- Carries a vacuum chamber in front of an instrument cabinet and hides the joints below it.
- Datum: chamber axis; z 0 at the face the chamber stands on. Bench at z −86.
- Chamber baseplate: 124 mm across, M4 at (±50, ±29), fittings within a 105 mm circle at its underside. A manifold, 40 × 28, meets it from below at (−24, 27).
- Metering valve: M12 neck at (81, −43), worked from above.
- Cabinet floor: top at z −69.5, starting at y 12; M5 at x ±114, y 25 and 61.
- A sheet wall stands on the plinth with its front at y 114.
- The stage's foot, live at 3 kV, comes down to z −63 on the axis. It and the gas joints need service from below, with a tool.
- Earth lead: M4 ring under the head of the baseplate screw at (−50, −29), against the deck's underside.
- Load: 3 kg and a 100 N hand.
- 100 a year.

Because the cabinet floor starts behind the axis, the plinth has to reach forward from it. A folded box of 1.5 mm steel does that: deck, front, two sides and a sole, with 18 mm tabs that screw to the floor. Six bends and laser-cut openings need no dedicated tools. It is powder coated. Coated all over, the box would be insulated from the earth lead, and a loose 3 kV lead could make it live. So the deck's underside is masked before coating, 10 mm across, around the M4 hole at (−50, −29). The lead's ring bears on bare steel there and earths the box.

The box is 208 mm wide and its front stands 65 mm ahead of the axis, just past the baseplate's edge. A 106 mm hole passes the fittings and leaves a 9 mm ledge under the plate. A rectangular opening joined to it passes the manifold.

The sole lies 8 mm above the bench, which leaves 13.5 mm of air below the live foot. A 160 × 54 mm opening in it gives access, and pressed-in nuts hold its hatch. The deck runs back to y 117, under the wall that is welded to it.

The part in OpenSCAD (millimetres):

```openscad
// Plinth. Z 0 is the bench here; the brief's datum lies at [AXIS_X, AXIS_Y, DECK].

$fn = 96;

T = 1.5;
BEND = 1.5;
SEAM = 0.3;
FOOT_H = 15;
FLOOR = FOOT_H + T;
CORNER = BEND + T;
CLEAR_M4 = 4.5;
CLINCH_HOLE = 6.4;
AXIS_X = -121;  // the chamber's axis
AXIS_Y = 21;
PLINTH_W = 208;
PLINTH_FRONT = -44;
PLINTH_LOW = 8;
DECK = 86;
LEFT = AXIS_X - PLINTH_W / 2;
RIGHT = AXIS_X + PLINTH_W / 2;
NOTCH_Y = 33;
SOLE_Y = 31;
TAB_Y = [36, 92];
TAB_W = 18;
DECK_HOLE = 106;
TAB_HOLES = [for (x = [LEFT - 10, RIGHT + 10], y = [46, 82]) [x, y]];
HATCH_AT = [AXIS_X, -5];
HATCH = [160, 54];
HATCH_HOLES = 180;
WALL = 135;
PUMP_PORT = [-24, 27];
BASE_SCREWS = [for (x = [-50, 50], y = [-29, 29]) [x, y]];  // around the first, the deck's underside is masked from the coat, 10 across, for the earth lead
BLOCK_W = 40;
BLOCK_Y = [-14, 53];
VALVE_AT = [-40, -22];
NECK_M = 12;
eps = 0.01;

module block(x0, x1, y0, y1, z0, z1) {
    translate([x0, y0, z0]) cube([x1 - x0, y1 - y0, z1 - z0]);
}

module rounded_rectangle(size, r) {
    offset(r = r) square([size[0] - 2 * r, size[1] - 2 * r], center = true);
}

// The unit normal to the left of the way from a to b
function left(a, b) = [a[1] - b[1], b[0] - a[0]] / norm(b - a);

// A quarter bend at p, between the left normals m and n, on the line d to the left of the face
function bend_arc(p, m, n, d) =
    let (s = sign(cross(m, n)),
         r = s > 0 ? BEND + T : BEND,
         centre = p + s * r * (m + n),
         steps = $fn / 4)
    [for (i = [0 : steps])
        let (t = 90 * i / steps)
        centre - s * (r - s * d) * (m * cos(t) + n * sin(t))];

function bent_line(points, d) =
    let (last = len(points) - 1)
    concat(
        [points[0] + d * left(points[0], points[1])],
        [for (i = [1 : last - 1])
            each bend_arc(points[i], left(points[i - 1], points[i]), left(points[i], points[i + 1]), d)],
        [points[last] + d * left(points[last - 1], points[last])]
    );

// A bent strip: the points run along one face, and the metal lies to their left.
module folded(points, length) {
    back = bent_line(points, T);
    linear_extrude(length)
        polygon(concat(bent_line(points, 0), [for (i = [len(back) - 1 : -1 : 0]) back[i]]));
}

section = [[RIGHT, FLOOR + CORNER], [RIGHT, DECK], [LEFT, DECK], [LEFT, FLOOR + CORNER]];
tabs = [
    [RIGHT + TAB_W, FLOOR + T], [RIGHT, FLOOR + T], [RIGHT, DECK],
    [LEFT, DECK], [LEFT, FLOOR + T], [LEFT - TAB_W, FLOOR + T]
];

module sheet() {
    translate([LEFT + CORNER, 0, 0]) rotate([90, 0, 90])
        folded([[WALL + 2 * T, DECK], [PLINTH_FRONT, DECK], [PLINTH_FRONT, PLINTH_LOW], [SOLE_Y, PLINTH_LOW]],
               PLINTH_W - 2 * CORNER);
    translate([0, TAB_Y[0], 0]) rotate([90, 0, 0])
        folded(section, TAB_Y[0] - PLINTH_FRONT - CORNER);
    translate([0, TAB_Y[1], 0]) rotate([90, 0, 0])
        folded(tabs, TAB_Y[1] - TAB_Y[0]);
    block(LEFT, RIGHT, PLINTH_FRONT, PLINTH_FRONT + T, PLINTH_LOW + CORNER, DECK - CORNER);
    for (x = [LEFT, RIGHT - T])
        block(x, x + T, PLINTH_FRONT + T + SEAM, NOTCH_Y - 1, PLINTH_LOW, DECK - CORNER);
}

module deck_openings() {
    translate([AXIS_X, AXIS_Y]) {
        circle(d = DECK_HOLE, $fn = 192);
        translate(PUMP_PORT) rounded_rectangle([BLOCK_W + 2, 2 - 2 * BLOCK_Y[0]], 2);
        for (p = BASE_SCREWS) translate(p) circle(d = CLEAR_M4);
    }
    translate(VALVE_AT) circle(r = NECK_M / 2 + 0.15);
}

module hatch_openings() {
    translate(HATCH_AT) {
        rounded_rectangle(HATCH, 5);
        for (x = [-HATCH_HOLES / 2, HATCH_HOLES / 2])
            translate([x, 0]) circle(d = CLINCH_HOLE);
    }
}

difference() {
    sheet();
    translate([0, 0, DECK - T - eps]) linear_extrude(T + 2 * eps) deck_openings();
    for (p = TAB_HOLES)
        translate([p[0], p[1], FLOOR - eps]) cylinder(d = CLINCH_HOLE, h = T + 2 * eps);
    translate([0, 0, PLINTH_LOW - eps]) linear_extrude(T + 2 * eps) hatch_openings();
}
```
